- Last piece of a robot arm: offers the standard tool face and houses a small circuit board.
- Datum: tool face, ISO 9409-1-50-4-M6. Spigot Ø63 × 6, recess Ø31.5 × 6, four M6 on Ø50 with 6 mm engaged, a 6 mm H7 pin hole on the same circle, placed within 0.02 mm of the recess.
- Closing ring on the arm's side: seats 27 mm from the face, spigot Ø69.92 × 3.1, twelve M2.5 screws on Ø61, every 30° from 15°, 4.2 mm engaged.
- Board: Ø53 × 1.6, three M2 screws on Ø47 at 90, 205 and 335° from the pin. Its underside has live contacts near the rim.
- Socket on the pin's side: M8 × 1, 8 mm deep, collar Ø11. With its cap it reaches 12.5 mm beyond its seat and must stay within 50 mm of the axis.
- Load: 5 kg, 37 N m in a stop.
- Splashes, frequent tool changes. 1,500 a year.

Nearly every face is round about one axis, and the standard wants recess and spigot true to each other, so it is turned from 6061, then drilled and milled. Anodising protects it through many tool changes.

The main conflict is depth. The M6 holes with their drill points go 10 mm in, right under the board. I put the board on a ledge 13 mm from the face and keep the deeper hollow under it within Ø42, inside the M6 circle. The holes stay blind and the board still has 3.5 mm of room below its middle.

The ledge is milled 1 mm lower between the three screws, so the board lies on three pads and its live contacts clear the metal. The pin hole is drilled 5.8 mm first and then reamed.

The outside is Ø74. A shallow spot face gives the socket a flat seat 36.5 mm from the axis, so the capped socket ends at 49 mm.

The model, in CadQuery:

```python
"""Tool body."""

from math import cos, hypot, radians, sin, tan
import cadquery as cq

BARREL_R = 38  # barrel
PILOT_R = 35  # coupling: the lip's bore
BOLT_R = 30.5
PORT_R = BARREL_R - 1
LEAD_IN = 0.4
TOOL_SPIGOT, TOOL_RECESS, TOOL_PCD, TOOL_DEPTH, TOOL_BODY_H = 63, 31.5, 50, 6, 30
TOOL_RING_Z = 27
TOOL_ROOM_R = 27
TOOL_BOARD_Z = 13
TOOL_BOARD_HOLES = (23.5, (90, 205, 335))
TOOL_PIN = 6
TOOL_PIN_PILOT = (5.8, 7)  # drilled ahead of the reamer: across, deep
TOOL_RELIEF = (6.5, 1, 13)  # in the ledge, so that the board lies on three pads and its vias clear the metal: wide, deep, degrees short of each screw
IO_Z = 21.5
IO_FACE = 36.5
PITCH = {2: 0.4, 2.5: 0.45, 6: 1}


def polar(r, angle):
    return r * cos(radians(angle)), r * sin(radians(angle))


def chamfered(corners):
    """An outline of (r, z); a corner given as (r, z, c) is broken by c."""
    points = []
    for before, (r, z, *size), after in zip([corners[-1], *corners], corners, [*corners[1:], corners[0]]):
        for other in (before, after) if size else ():
            share = size[0] / hypot(other[0] - r, other[1] - z)
            points.append((r + (other[0] - r) * share, z + (other[1] - z) * share))
        points += [] if size else [(r, z)]
    return points


def turned(corners):
    return cq.Workplane("XZ").polyline(chamfered(corners)).close().revolve(360, (0, 0, 0), (0, 1, 0))


def tap_depths(m, engaged):
    """Depth of thread and of core hole for a screw that goes in so far."""
    return engaged + 1.5 * PITCH[m], engaged + 3.1 * PITCH[m]


def tapped_holes(places, m, engaged):
    """Blind threads below the workplane, each with its core hole and drill point."""
    (thread, drilled), core = tap_depths(m, engaged), (m - PITCH[m]) / 2
    hole = turned([(0, 0), (m / 2, 0), (m / 2, -thread), (core, -thread), (core, -drilled), (0, -drilled - core * tan(radians(20)))]).val()
    return places.eachpoint(lambda loc: hole.moved(loc), useLocalCoordinates=True)


def tool_body_outline():
    r, spigot, pilot = PORT_R, TOOL_SPIGOT / 2 - 0.005, PILOT_R
    outside = [(spigot, 0, 0.5), (spigot, TOOL_DEPTH), (r, TOOL_DEPTH, 1), (r, TOOL_BODY_H, 0.3)]
    room = [(pilot, TOOL_BODY_H, LEAD_IN), (pilot, TOOL_RING_Z), (TOOL_ROOM_R, TOOL_RING_Z), (TOOL_ROOM_R, TOOL_BOARD_Z),
            (TOOL_ROOM_R - 6, TOOL_BOARD_Z), (TOOL_ROOM_R - 6, TOOL_BOARD_Z - 3.5), (0, TOOL_BOARD_Z - 3.5)]
    return outside, room, [(TOOL_RECESS / 2, 0, 0.5), (TOOL_RECESS / 2, TOOL_DEPTH), (0, TOOL_DEPTH)]


def arc_slot(r, start, end, width, depth):
    """A round-ended slot along an arc, sunk below the ledge."""
    inner, outer, middle = r - width / 2, r + width / 2, (start + end) / 2
    (x0, y0), (dx0, dy0) = polar(r, start), polar(width / 2, start - 90)
    (x1, y1), (dx1, dy1) = polar(r, end), polar(width / 2, end + 90)
    return (
        cq.Workplane("XY", origin=(0, 0, TOOL_BOARD_Z))
        .moveTo(*polar(outer, start))
        .threePointArc(polar(outer, middle), polar(outer, end))
        .threePointArc((x1 + dx1, y1 + dy1), polar(inner, end))
        .threePointArc(polar(inner, middle), polar(inner, start))
        .threePointArc((x0 + dx0, y0 + dy0), polar(outer, start))
        .close()
        .extrude(-depth)
    )


outside, room, recess = tool_body_outline()
body = turned([*outside, *room, *recess[::-1]])

body = body.cut(tapped_holes(cq.Workplane("YX").polarArray(TOOL_PCD / 2, 45, 360, 4), 6, TOOL_DEPTH))

pin, pilot, drilled = TOOL_PIN / 2, TOOL_PIN_PILOT[0] / 2, TOOL_PIN_PILOT[1]
pin_hole = turned([(0, 0), (pin, 0), (pin, TOOL_DEPTH), (pilot, TOOL_DEPTH), (pilot, drilled), (0, drilled + pilot * tan(radians(20)))])
body = body.cut(pin_hole.translate((TOOL_PCD / 2, 0, 0)))

ring = cq.Workplane("XY", origin=(0, 0, TOOL_RING_Z)).polarArray(BOLT_R, 15, 360, 12)
body = body.cut(tapped_holes(ring, 2.5, 4.2))

(board_r, angles), (width, depth, short) = TOOL_BOARD_HOLES, TOOL_RELIEF
for start, end in zip(angles, (*angles[1:], angles[0] + 360)):
    body = body.cut(arc_slot(board_r, start + short, end - short, width, depth))

board = cq.Workplane("XY", origin=(0, 0, TOOL_BOARD_Z)).pushPoints([polar(board_r, a) for a in angles])
body = body.cut(tapped_holes(board, 2, 3.4))

io = cq.Workplane("YZ", origin=(IO_FACE, 0, IO_Z))
body = body.cut(io.circle(6).extrude(1))
io = cq.Workplane("YZ", origin=(TOOL_ROOM_R - 1, 0, IO_Z))
body = body.cut(io.circle(4).extrude(PORT_R - TOOL_ROOM_R + 1))

result = body
```
